- One sheet of the iron ring that closes the magnetic circuit behind a servo motor's twelve teeth
- All sizes in mm from the motor's axis
- Teeth: every 30°, 4.8 wide, tips at radius 25.1; the ring is pushed over them lengthwise after winding
- Insulated coils between the teeth reach out to 24.25, measured along each tooth's own direction
- Housing: aluminium, bore 55, which has to hold the ring by grip alone up to 93 °C
- Flux between two teeth: about 3.35 mWb per metre of stack, at 250 Hz rated and 500 Hz at top speed
- The sheets must reach assembly as one solid 33 mm pack
- 6.5 million sheets a year, on dies that make one piece a stroke

Millions of identical sheets mean stamping, in 0.5 mm M400-50A, thin enough to keep eddy losses down at 250 Hz.

The inside is twelve flats at 24.4 mm, which clear the coils by 0.15 mm as the ring slides over. The ring is thinnest where two flats meet, about 2.3 mm, and carries 3.35 / 2.3 = 1.46 T there. Each flat has a notch for a tooth's tip, with 0.02 mm of play at each side but its floor at 25.08, so the tip is pressed home and leaves no air gap.

The outside is 55.09 mm. Aluminium outgrows steel by about 0.046 mm at 93 °C, so roughly half of that 0.09 mm grip remains.

Six half-sheared pegs, 1.22 mm across and 0.25 mm high, press into the next sheet and lock the pack in the die. They sit behind every second tooth, where the flux divides and the iron is least loaded.

CAD program (build123d, mm):

```python
"""Stator yoke lamination."""

from math import cos, radians, sin, tan
from build123d import *

BORE_D = 55
SHEET = 0.5
LOCK_D = 1.2
LOCK_H = 0.25
LOCK_FIT = 0.02
YOKE_LOCK_R = 26.3
TEETH = 12
SHRINK_FIT = 0.09
TOOTH_W = 4.8
TOOTH_TIP = 25.1
TOOTH_FIT = 0.02
YOKE_FLAT = 24.4
PUNCH_R = 0.25
SLOT_ANGLE = 360 / TEETH


def around(points, count):
    """The points (x, y, and a corner radius if any), repeated round the axis."""
    turns = [radians(360 * k / count) for k in range(count)]
    return [(x * cos(a) - y * sin(a), x * sin(a) + y * cos(a), *r) for a in turns for x, y, *r in points]


def lean(height, angle):
    return height * tan(radians(angle))


def outline(points, plane=Plane.XY):
    """A sketch through the points; a third number rounds that corner."""
    with BuildSketch(plane) as sketch:
        Polygon(*[p[:2] for p in points], align=None)
        for radius in sorted({p[2] for p in points if len(p) > 2}):
            corners = [Vector(*p[:2]) for p in points if p[2:] == (radius,)]
            fillet([v for v in sketch.vertices() if any((Vector(v) - c).length < 1e-6 for c in corners)], radius)
    return sketch.sketch


def yoke_outline():
    """The yoke's inside: a flat for each coil, with a notch that takes the tooth's tip."""
    side = [(TOOTH_TIP - TOOTH_FIT, TOOTH_W / 2 + TOOTH_FIT, PUNCH_R), (YOKE_FLAT, TOOTH_W / 2 + TOOTH_FIT, PUNCH_R)]
    return around([*[(x, -y, r) for x, y, r in side[::-1]], *side, (YOKE_FLAT, lean(YOKE_FLAT, SLOT_ANGLE / 2), PUNCH_R)], TEETH)


YOKE_LOCKS = around([(YOKE_LOCK_R, 0)], TEETH // 2)


def make_yoke_end_lamination():
    with BuildPart() as yoke:
        with BuildSketch():
            Circle((BORE_D + SHRINK_FIT) / 2)
            add(outline(yoke_outline()), mode=Mode.SUBTRACT)
        extrude(amount=SHEET)
        with Locations(YOKE_LOCKS):
            Hole(LOCK_D / 2)
    return yoke.part


end_sheet = make_yoke_end_lamination()
locks = YOKE_LOCKS

with BuildPart() as sheet:
    add(end_sheet)
    with BuildSketch(Plane.XY.offset(LOCK_H)):
        with Locations(locks):
            Circle((LOCK_D + LOCK_FIT) / 2)
    extrude(amount=SHEET)

result = sheet.part
```
